- This piece hangs between two frame rails and holds a paddy machine's steering gear.
- Datum: its upper mounting face is z = 0, with the steering pinion's axis at x = y = 0; y forward.
- Rails: inner faces at x = ±150, running at 17° to the mounting face. Their lower edges pass z = 52 at y = 45 and z = 115 at y = −160.
- Steering generator on top: spigot 49.5 mm, M10 bolts at x = ±54.
- Sector bearing boss, 36 mm outside, at y = −127.5. Lock post, 28 mm, at y = −61.5. Both are welded in and hang below; the boss also stands 15.7 mm above the datum.
- Two levers lie at z = 16 to 24 and rest their heels against this piece; the heels are made to suit.
- A mud pan takes M8 screws on each side at y = −87.5 and 2.5, z = 38.
- At full lock the sector pushes the post sideways with 3 kN, 66 mm below the datum.
- Mud and spray. 60 a year.

A channel does the whole job: its web carries the gear, and its two flanges reach up to the rails. I laser-cut it from 10 mm S355 and fold it, and it goes between the rails for welding. It is 299 mm outside, +0/−1, because 300 mm would fill the gap exactly, and a fold slightly too wide would not go in. The width is measured across the flanges' tips, which go in first; a fold that measures wide gets a second stroke. Centred between the rails, the channel leaves 0.5 to 1 mm on each side, which the weld bridges.

At full lock, 3 kN acts 61 mm below the web's middle, which is 183 N m. It enters through the post and goes half to each side. Even if only a strip as wide as the post, 28 mm, carried it, the web would see about 196 MPa, and S355 yields at 355 MPa.

The flanges end at z = 130. That gives a long overlap on the rails in front, but only 15 mm at the rear corner, so the front part of the weld does most of the work.

The inside bend radius is 15 mm, so the walls are flat from z = 15, just below the levers. Their inner faces stand at x = ±139.5, and I ask the levers' designer to end the heels there, 0.5 mm further in than a 300 mm channel would have them. The holes for boss and post have 0.4 mm of play and place both only roughly: in a 10 mm web each can still lean by 2.3°, which is over 2 mm at the sector. So a jig must hold them square to the web and 66 mm apart while they are welded, or the steering binds. The 10 mm walls take the pan's M8 threads directly.

The part in CadQuery (millimetres):

```python
"""Steering base. The top of its web is z = 0, with the steering pinion's axis at the origin"""

import cadquery as cq

STEERING_STAGE = (2.5, 17, 85)  # module, teeth, teeth
STEERING_SPAN = STEERING_STAGE[0] * (STEERING_STAGE[1] + STEERING_STAGE[2]) / 2
STEERING_BASE = 66
BASE_PLATE = 10
RAIL = (60, 40, 2.5)
RAIL_X = 170

GENERATOR_BOLTS = [(-54, 0), (54, 0)]
STOP_R = 66
PAN_SCREWS = [(40, 104), (130, 104)]

half = RAIL_X - RAIL[1] / 2 - 0.5  # folded to 299 outside, +0/-1, so that it goes in between the rails

inside = (
    cq.Workplane("XY", origin=(0, -160, 0))
    .box(2 * (half - BASE_PLATE), 160 + 45, 130, centered=(True, False, False))
    .edges("|Y and <Z")
    .fillet(15)
)

result = (
    cq.Workplane("XY", origin=(0, -160, -BASE_PLATE))
    .box(2 * half, 160 + 45, 130 + BASE_PLATE, centered=(True, False, False))
    .edges("|Y and <Z")
    .fillet(15 + BASE_PLATE)
    .cut(inside)
    .copyWorkplane(cq.Workplane("XY"))
    .pushPoints([(0, 0)])
    .hole(50)
    .copyWorkplane(cq.Workplane("XY"))
    .pushPoints(GENERATOR_BOLTS)
    .hole(11)
    .copyWorkplane(cq.Workplane("XY"))
    .pushPoints([(0, -STEERING_SPAN)])
    .hole(36.4)
    .copyWorkplane(cq.Workplane("XY"))
    .pushPoints([(0, STOP_R - STEERING_SPAN)])
    .hole(28.4)
    .copyWorkplane(cq.Workplane("YZ", origin=(half, 0, 0)))
    .pushPoints([(y - STEERING_SPAN, z - STEERING_BASE) for y, z in PAN_SCREWS])
    .hole(8)
)
```
